A wall printer's trolley counts its travel with an encoder that hangs on the end of a turning axle. I need the piece that stops the encoder's body from turning with it.

Datum: centre of the encoder's mounting face, on the axle's axis; x along the track, y away from the trolley, z up. The body (Ø58, 54 long, 0.26 kg) lies at positive y, with two M3 threads in its face at x = ±16, z = 0. A turning collar, Ø20, stands 2.5 to 8.5 mm before the face, and your part has to pass over it. The wheel's tyre, radius 57.5, begins at y = -20. The rail's top is at z = -32.

The anchor is a slotted beam above: underside at z = 82.8, slot for M6 nuts along x at y = -61.

The axle may run out by a few tenths, which mustn't load the encoder's bearings. We build 200 a year, indoors.

The body has to be held against rotation but left free to follow the axle's run-out. A thin sheet with a long bent leg does both: the leg is firm along x, where the drag pushes, but bends and twists enough to follow a few tenths. I take 1.5 mm aluminium 5052, laser-cut and bent once.

The upright part lies on the encoder's face, with two 3.4 mm holes at ±16 mm. Its 21 mm hole passes over the 20 mm collar with 0.5 mm all round. The lower edge stops at z = -14, well above the rail.

From there a 26 mm wide strap rises to the beam and bends over toward the trolley. The bent leg lies against the beam's underside at z = 82.8, so it clears the tyre's top by over 20 mm. It is 72 mm long, which puts its 6.6 mm hole under the slot at y = -61, with its centre 11 mm from the leg's end. One M6 screw is enough for the small drag of an encoder, and the slot lets it settle along x before it is tightened.

The model, in build123d:

```python
"""Encoder tether. About the encoder's face."""

from build123d import *

Y = Vector(0, 1, 0)
Z = Vector(0, 0, 1)
CLEAR = {3: 3.4, 4: 4.5, 5: 5.5, 6: 6.6, 8: 9, 12: 13}
BEAM_W = 30
BEAM_H = 60
TRACK_HALF = 225
RAIL_Z = 90
RAIL_W = 16
LEDGE_H = 35
LEDGE_Y = TRACK_HALF - RAIL_W
DECK_HALF = 180
FRAME_Z = 295
FRAME_BOTTOM = FRAME_Z - BEAM_H / 2
BEAM_Y = DECK_HALF - BEAM_W / 2
WHEEL_D = 115
WHEEL_W = 45
TYRE_SQUASH = 0.3
ROLLING_R = WHEEL_D / 2 - TYRE_SQUASH
WHEEL_Y = LEDGE_Y - 3 - WHEEL_W  # the tyres run on the ledges, clear of the rails
AXLE_Z = RAIL_Z + LEDGE_H + ROLLING_R
ENCODER_Y = WHEEL_Y + 65
ENCODER_BOLTS = 32
TETHER_T = 1.5
TETHER_SCREW = 10
COLLAR_D = 20


def facing(at, way, along=None):
    """A place whose z axis points along way."""
    return Location(Plane(origin=at, x_dir=along, z_dir=way))


def rod(points, way, d, length, mode=Mode.ADD):
    with Locations(*[facing(p, way) for p in points]):
        Cylinder(d / 2, length, align=(Align.CENTER, Align.CENTER, Align.MIN), mode=mode)


def pierce(points, way, d, depth):
    rod(points, way, d, depth, Mode.SUBTRACT)


def flange(start, end, out, up, t, height, ears=(0, 0), outline=None):
    """A square bend of inner radius t, which begins at the line start-end on a sheet's outer face, and the leg beyond it.

    The leg is height tall and wider than the bend by its ears; or outline gives its far corners (along the bend, height).
    """
    start, run = Vector(start), Vector(end) - Vector(start)
    along = run.normalized()
    with BuildSketch(Plane(start + up * 2 * t, x_dir=out, z_dir=out.cross(-up))) as bend:
        Circle(2 * t)
        Circle(t, mode=Mode.SUBTRACT)
        Rectangle(2 * t, 2 * t, align=Align.MIN, mode=Mode.INTERSECT)
    extrude(bend.sketch, amount=run.length, dir=along)
    outline = outline or [(run.length + ears[1], height), (-ears[0], height)]
    with BuildSketch(Plane(start + out * 2 * t, x_dir=along, z_dir=along.cross(up))) as leg:
        Polygon((-ears[0], 2 * t), (run.length + ears[1], 2 * t), *outline, align=None)
    extrude(leg.sketch, amount=t, dir=-out)


top, t = FRAME_BOTTOM - AXLE_Z, TETHER_T
with BuildPart() as tether:
    with BuildSketch(Plane.XZ) as outline:
        Polygon((-22, -14), (22, -14), (22, top - 2 * t), (-4, top - 2 * t), (-4, 30), (-22, 14), align=None)
        fillet([v for v in outline.vertices() if v.Y < 40], 4)
        Circle(COLLAR_D / 2 + 0.5, mode=Mode.SUBTRACT)
        with GridLocations(ENCODER_BOLTS, 1, 2, 1):
            Circle(CLEAR[3] / 2, mode=Mode.SUBTRACT)
    extrude(amount=t, dir=-Y)
    flange((-4, 0, top - 2 * t), (22, 0, top - 2 * t), Z, -Y, t, ENCODER_Y - BEAM_Y + 11)
    pierce([(TETHER_SCREW, BEAM_Y - ENCODER_Y, top)], -Z, CLEAR[6], t)

result = tether.part
```
